A 38 kg spraying drone lands on two runners, one on each side, lying fore and aft. Every runner is held by two split clamps bored for 20 mm round, centred 70 mm before and behind its middle and 43 mm long; an M3 bolt passes through each clamp and the runner, 20° off level. Soft sleeves 136 mm long push on over both ends, outside the clamps, and rubber plugs bought to suit close the ends. In the worst landing, at twice the full weight, both runners touch with their tips first, and each takes 373 N there. Stubble, mud and spilt chemical are its surroundings. 4,000 a year.

Clamps and sleeves both want a plain round bar of 20 mm, and weight counts on an aircraft, so I take tube: 6061-T6, sawn, drilled and anodised.

The length comes from the sleeves. Two of 136 mm outside the clamps, whose outer ends are 183 mm apart, need 455 mm, so I cut it at 456 mm.

The wall comes from the landing on the tips. From the tip to the clamp's edge is 136 mm, so 373 N makes 51 N·m. With a 1.5 mm wall the section modulus is 375 mm³ and the stress 135 MPa, about half the alloy's yield.

The only holes are two of 3.2 mm, 158 mm from each end. They run 20° off level, near the line where bending is nil, and they lie inside the clamps. The ends stay open for the plugs.

The model, in build123d:

```python
"""Skid. It lies along x from one end; z is the bolts' axis, which on the drone lies 20° off level."""

from typing import NamedTuple
from build123d import *

class Bore(NamedTuple):
    """A drilled hole: where it starts, the way it goes, its finished diameter and its depth; finish is "tap" or "ream"."""
    at: tuple
    along: tuple
    d: float
    depth: float
    finish: str = ""


DOWN = (0, 0, -1)
STANDING = (Align.CENTER, Align.CENTER, Align.MIN)
LEG_Y = 70
LEG_D = 20
GEAR_WALL = 1.5
SKID_L = 456


def rod(at, along, d, length, end_d=None, mode=Mode.ADD):
    """A round boss or bore in the open part; with end_d, a cone."""
    with Locations(Plane(at, z_dir=along)):
        if end_d is None:
            Cylinder(d / 2, length, align=STANDING, mode=mode)
        else:
            Cone(d / 2, end_d / 2, length, align=STANDING, mode=mode)


def drill(bores):
    """Drills the open part."""
    for bore in bores:
        rod(bore.at, bore.along, bore.d, bore.depth, mode=Mode.SUBTRACT)


SKID_HOLES = [Bore((SKID_L / 2 + s * LEG_Y, 0, LEG_D / 2), DOWN, 3.2, LEG_D) for s in (1, -1)]
d = LEG_D
wall = GEAR_WALL
length = SKID_L
holes = SKID_HOLES

with BuildPart() as piece:
    with BuildSketch(Plane.YZ):
        Circle(d / 2)
        Circle(d / 2 - wall, mode=Mode.SUBTRACT)
    extrude(amount=length)
    drill(holes)

result = piece.part
```
